Plug-on breakers draw their current from three flat conductors, stacked one above another in a panelboard. Design the conductor for one phase. Datum: middle of the breaker bay; y runs toward the feeder joint.
- Spring jaws grip both long edges, 50.8 mm either side of the middle and 6.35 mm thick, over fifteen poles of 38.1 mm.
- Five insulator spigots, 20.4 mm across, pass through at 114.3 mm pitch about the datum.
- At y 365.5 mm an insulating collar, 29.4 mm across, passes through the joint. Round hubs, 84 mm across, clamp the joint with 50 kN and must bear fully.
- Carry 1000 A with at most 65 K rise, cooled by room air alone.
- In a 65 kA fault, each 114.3 mm of length is pushed with about 7.5 kN; insulator ribs back both faces.
- 6,000 a year.

The jaws fix the outline at 101.6 × 6.35 mm, so only the metal is left to choose. With the edges rounded to 2.5 mm the section is 640 mm². Copper loses 0.0172/640 × 1000² = 27 W per metre at 1000 A; aluminium would lose about 48. With only room air to cool it, I take copper.

It is stock bar, sawn to 702 mm, drilled and tinned. The rounded edges let the jaws ride on without catching.

Five 23 mm holes clear the insulators' spigots by 1.3 mm all round. Beside one of them 640 - 23 × 6.35 = 494 mm² remains, or 2.0 A/mm², against 1.6 elsewhere.

One end stops level with the last pole, at y -285.75 mm. The other runs 50.8 mm past the centre of the joint's 30 mm hole, so the hubs, 42 mm in radius, bear on copper all round.

CAD program (CadQuery, mm):

```python
"""Bus bar. Breaker jaws plug onto both edges."""

import cadquery as cq


def spaced(count, pitch, middle=0):
    """Evenly spaced places about a middle."""
    return [middle + pitch * (i - (count - 1) / 2) for i in range(count)]


POLE, POLES = 38.1, 15
BAY_Y = -120
STACK_Y = BAY_Y
BAR_W = 101.6
BAR_T = 6.35
BAR_EDGE = 2.5
BAR_START, BAR_HOLE = -POLES * POLE / 2, 23
STACK_BOLTS = [(0, y) for y in spaced(5, pitch=3 * POLE)]
JOINT_Y = 245.5
JOINT_HOLE = 30


def flat_bar(start, end):
    """A length of round-edged bar along y."""
    return (
        cq.Workplane("XY", origin=(0, start, 0))
        .box(BAR_W, end - start, BAR_T, centered=(True, False, False))
        .edges("|Y")
        .fillet(BAR_EDGE)
    )


result = (
    flat_bar(BAR_START, JOINT_Y - STACK_Y + BAR_W / 2)
    .faces(">Z")
    .workplane(origin=(0, 0, BAR_T))
    .pushPoints(STACK_BOLTS)
    .hole(BAR_HOLE)
    .pushPoints([(0, JOINT_Y - STACK_Y)])
    .hole(JOINT_HOLE)
)
```
